- Carries one corner of a 3 g flight board, whose gyro must be spared the rotors' shaking, 378 Hz in hover and 492 Hz at most.
- Datum: the shoulder of a plastic post; heights in mm.
- Post: shoulder 4.2 across, then a slightly tapered spigot, 2.56 at its foot, up to height 2.9.
- Board: 0.8 thick with a 3.6 hole, underside at height 1.2.
- Screw: its 3.8 washer head seats on the spigot's end at 2.9.
- The board may touch neither post nor screw, and must not rattle.
- Fitted to the board by hand before the board is lowered onto its posts.
- Room round the hole: 6 across.
- 5 to 35 °C; 400,000 a year.

This is a grommet: a neck in the board's hole and a flange on each side, so that rubber lies between board and post in every direction. Silicone stays about equally soft over the whole temperature range.

The neck is 3.6 mm across on a 2.56 mm bore, which leaves a 0.5 mm sleeve round the spigot. The flanges are 4.6 mm across, 0.5 mm beyond the hole all round. That holds the board, yet a flange still folds through by hand.

Each flange is 1.2 mm thick, so the free height is 1.2 + 0.8 + 1.2 = 3.2 mm. The screw stops on the spigot at 2.9 mm and squeezes the rubber by 0.3. The spigot sets that figure, however hard the screw is driven, so all corners are equally soft and none rattles.

The silicone is a very soft one of Shore 00 30, about 0.1 MPa, because in an ordinary one of 30 Shore A, about 1 MPa, the damper fails to spare the gyro. Sideways the sleeve bears on about 3.1 × 0.8 = 2.5 mm² and is 0.52 mm thick, so in the ordinary silicone a corner has at least 1 × 2.5 / 0.52 = 4.8 N/mm. On four of these the 3 g board swings at √(19,200 / 0.003) / 2π = 400 Hz or more, and the rotors' 378 to 492 Hz are strengthened. They are weakened only if the board swings below 378 / √2 = 267 Hz. In the soft silicone a corner has 0.48 N/mm, and the board swings at √(1,920 / 0.003) / 2π = about 130 Hz, or 200 Hz if the sleeve is gripped all round and so 2.5 times as stiff. Both lie below the limit.

Silicone this soft comes as a two-part liquid, so the damper is injection moulded, and the upper flange strips out of the tool. Small chamfers ease the edges of both end faces. How much shaking reaches the gyro is to be tested.

The model, in CadQuery:

```python
"""Board damper. A grommet that floats the board on its post, in silicone of Shore 00 30"""

import cadquery as cq

BOARD_T = 0.8
SPIGOT_D = 2.5
DAMPER_D = 4.6
DAMPER_NECK_D = 3.6
DAMPER_FLANGE = 1.2

bore, rim, neck, top = SPIGOT_D / 2 + 0.03, DAMPER_D / 2, DAMPER_NECK_D / 2, 2 * DAMPER_FLANGE + BOARD_T
damper = (
    cq.Workplane("XZ")
    .polyline([(bore, 0), (rim, 0), (rim, DAMPER_FLANGE), (neck, DAMPER_FLANGE), (neck, top - DAMPER_FLANGE), (rim, top - DAMPER_FLANGE),
               (rim, top), (bore, top)])
    .close()
    .revolve(360, (0, 0, 0), (0, 1, 0))
    .faces("<Z or >Z")
    .edges()
    .chamfer(0.25)
)

result = damper
```
